Two of these stiffen a dispenser's arched lid of 4 mm 5052 aluminium and connect it to hinge, gas springs and stops; 400 a year. In millimetres back from the machine's front and up from the bench, the lid's underside is an R706 arc about (390, -365), a 6 mm shoulder screw is the hinge at (563, 285), a gas spring's M6 ball stud sits at (520, 275), the shut lid rests on a 10 mm bumper at (54, 192) next to a 12 mm inductive sensor at (68, 189.5), with a range of 6 mm on aluminium, that must sense it, and 60 degrees open it meets a downward bumper at (470, 255). Each bears half of the lid's 5.0 kg, centred 241 mm back, and 175 N from its spring, and clears a hinge post's head at 555 to 573 back and 300 to 312 up; one holds an earth lead, the other two cable clips.

All these points lie in one plane, so one flat profile can serve them. I cut it by laser from 6 mm 5052, which welds to the lid. The thickness gives the M6 ball stud six full turns of thread.

Under the lid runs a band 20 mm deep. Where it stands alone, 430 mm back, half the lid's weight gives about 24.5 N x 189 mm / 400 mm³ = 12 MPa, far below yield.

The front leg ends in a foot 30 mm long, which covers both bumper and sensor. The sensor therefore reads the rib itself, 2.5 mm above its face.

A tail hangs below the hinge and swings forward as the lid opens. It meets its bumper 93 mm before the hinge; at a quarter of that distance the stop would take four times the force. Near the hinge the upper edge is cut back for the post. With all three M4 threads it fits either side.

The model, in build123d:

```python
"""Lid rib. Stiffens the lid; shut, its leg rests on a bumper, and open, its tail lies under the lid stop"""

from math import sqrt
from build123d import *

DEPTH = 575
WALL = 2
ARCH_R, ARCH_Y, ARCH_Z = 710, 390, -365  # the lid's top face and its axis
LID_T = 4
RIB_X = 170
RIB_T = 6
LID_OPEN = 60
LID_EARTH = (488, 303)
PIVOT_H = 10
POST_T = 18
HINGE = (DEPTH - WALL - PIVOT_H, 285)
STRUT_TOP = (520, 275)
LID_STOP = (470, 255)
BUMPER_H = 3
BED_T = 8
DECK_Z = 181
DECK_TOP = DECK_Z + BED_T
LID_CLIP_Y = (220, 440)
RIGHT = (1, 0, 0)
BACK = (0, 1, 0)
DOWN = (0, 0, -1)


def facing(at, z, x=None):
    return Plane(at, x_dir=x or (BACK if z[0] else RIGHT), z_dir=z).location


def on_lid(x, y, depth=0):
    rise = sqrt(ARCH_R**2 - (y - ARCH_Y)**2)
    return facing((x, y, ARCH_Z + rise), (0, y - ARCH_Y, rise)) * Pos(0, 0, -depth)


LID_CLIPS = [on_lid(RIB_T / 2 - RIB_X, y, LID_T + 10) * facing((0, 0, 0), RIGHT, DOWN) for y in LID_CLIP_Y]

heel = [Vector(HINGE) + Vector(p).rotate(Axis.Z, LID_OPEN + 8) for p in ((PIVOT_H - POST_T, 9), (PIVOT_H - POST_T, 30), (PIVOT_H + 14, 110))]
tail = [Vector(HINGE) + (Vector(LID_STOP) + p - HINGE).rotate(Axis.Z, LID_OPEN) for p in ((22, 0), (-7, 0), (-7, -8), (21, -18))]
foot = DECK_TOP + BUMPER_H
with BuildPart() as rib:
    with BuildSketch(Plane.YZ):
        Polygon((46, foot), (460, foot), (460, 350), (46, 350), align=None)
        with Locations((ARCH_Y, ARCH_Z)):
            Circle(ARCH_R - LID_T - 20, mode=Mode.SUBTRACT)
        Polygon((46, foot), (76, foot), (90, 280), (46, 280), align=None)
        Polygon((430, 325), (500, 270), *tail, (HINGE[0] + 6, HINGE[1] - 4), (HINGE[0], HINGE[1] + 7), *heel, align=None)
        with Locations(HINGE):
            Circle(8.5)
            Circle(3.1, mode=Mode.SUBTRACT)
        with Locations(STRUT_TOP):
            Circle(3, mode=Mode.SUBTRACT)
        with Locations(LID_EARTH, *[(p.position.Y, p.position.Z) for p in LID_CLIPS]):
            Circle(2, mode=Mode.SUBTRACT)
        with Locations((ARCH_Y, ARCH_Z)):
            Circle(ARCH_R - LID_T, mode=Mode.INTERSECT)
    extrude(amount=RIB_T / 2, both=True)

result = rib.part
```
